Each of a drone's four arms carries a position lamp that people on the ground should see from below and from along the arm. This part lets the light out and carries the lamp's circuit board.

- It sits in an opening of 20.2 × 5.4 mm in a plate 1 mm thick. Datum: the plate's outer face, z up into the arm.
- It must not fall out through the opening.
- Inside, the arm leaves 7.8 mm of width and 24 mm of length.
- The circuit board is 16 × 7.2 mm and lies on the part's inner side, with its LEDs facing out near the middle.
- Knocks in a bag, dry outdoor use, no other load.
- 320,000 a year.

Clear and tough at once points to polycarbonate, and the number needed to moulding. The outer face is an arc that bulges 2.8 mm below the plate over a length of 20 mm, so light also leaves toward both ends of the arm, where a flush window would show it only from below.

The body is 5.2 mm wide and drops into the opening from inside. A flange of 22.4 × 7.2 mm, 1.2 mm thick, rests on the plate and can't pass through it. Glue between the two stops a knock on the bulge from pushing the lens into the arm. Its flat back takes the circuit board, which is glued on too. The gate is on the flange's edge, out of sight.

A solid lens would be 5 mm thick in the middle, would sink as it cools, and would leave no room for the LEDs. A pocket 3 mm wide makes the room. If it were only 10 mm long, it would cure the sinking only under the LEDs: beyond each of its ends the lens would still be solid, up to 4.3 mm thick. So the pocket is 17.6 mm long, with a floor that follows the arc 1.5 mm inside it. It stops 1.2 mm short of the body's ends and leaves side walls of 1.1 mm. It is longer than the circuit board, which rests on 2.1 mm along both sides.

The part in FreeCAD (millimetres):

```python
"""Arm lens. The cover's outer face is at z = 0."""

import math
import FreeCAD as App
import Part
from FreeCAD import Vector

DRAFT = 1
COVER_T = 1
LENS_L = 20
LENS_W = 5.2
LENS_H = 2.8
LENS_TOP = COVER_T + 1.2
ARM_LAMP_SIZE = (16, 7.2)
POCKET_L = 17.6
FLOOR_T = 1.5  # between the pocket and the outer arc


def lean(height, angle=DRAFT):
    return abs(height) * math.tan(math.radians(angle))


def outline(length, width, z, r=0):
    """Wire of a centred rectangle at height z, whose corners may be rounded."""
    x, y = length / 2, width / 2
    if not r:
        return Part.makePolygon([Vector(-x, -y, z), Vector(x, -y, z), Vector(x, y, z), Vector(-x, y, z), Vector(-x, -y, z)])
    runs = []
    for cx, cy, start in ((r - x, r - y, 180), (x - r, r - y, 270), (x - r, y - r, 0), (r - x, y - r, 90)):
        angles = [math.radians(start + a) for a in (0, 45, 90)]
        runs.append([Vector(cx + r * math.cos(a), cy + r * math.sin(a), z) for a in angles])
    edges = []
    for run, after in zip(runs, runs[1:] + runs[:1]):
        edges.append(Part.Arc(*run).toShape())
        edges.append(Part.LineSegment(run[-1], after[0]).toShape())
    return Part.Wire(edges)


def drafted(length, width, wide, narrow, r=0):
    """An outline at height wide that leans in toward height narrow."""
    inset = lean(narrow - wide)
    return Part.makeLoft([
        outline(length, width, wide, r),
        outline(length - 2 * inset, width - 2 * inset, narrow, r - inset if r else 0),
    ], True, True)


half = LENS_L / 2
radius = (half ** 2 + LENS_H ** 2) / (2 * LENS_H)  # of the outer arc

# room for the LEDs; its floor follows the arc, so that no thick end sinks
pocket = Part.makeCylinder(radius - FLOOR_T, 2 * LENS_W, Vector(0, -LENS_W, radius - LENS_H), Vector(0, 1, 0))
pocket = pocket.common(drafted(POCKET_L, LENS_W - 2.2, 3, -LENS_H, 0.6))

left, right = Vector(-half, -LENS_W, 0), Vector(half, -LENS_W, 0)
sides = Part.makePolygon([left, Vector(-half, -LENS_W, COVER_T), Vector(half, -LENS_W, COVER_T), right])
arc = Part.Arc(right, Vector(0, -LENS_W, -LENS_H), left).toShape()
lens = Part.Face(Part.Wire(sides.Edges + [arc])).extrude(Vector(0, 2 * LENS_W, 0))
lens = lens.common(drafted(LENS_L + 1, LENS_W, COVER_T, -4))
plate = Part.Face(outline(LENS_L + 2.4, ARM_LAMP_SIZE[1], COVER_T, 0.6)).extrude(Vector(0, 0, LENS_TOP - COVER_T))
lens = lens.fuse(plate).removeSplitter()
lens = lens.cut(pocket)

result = lens
Part.show(result)
```
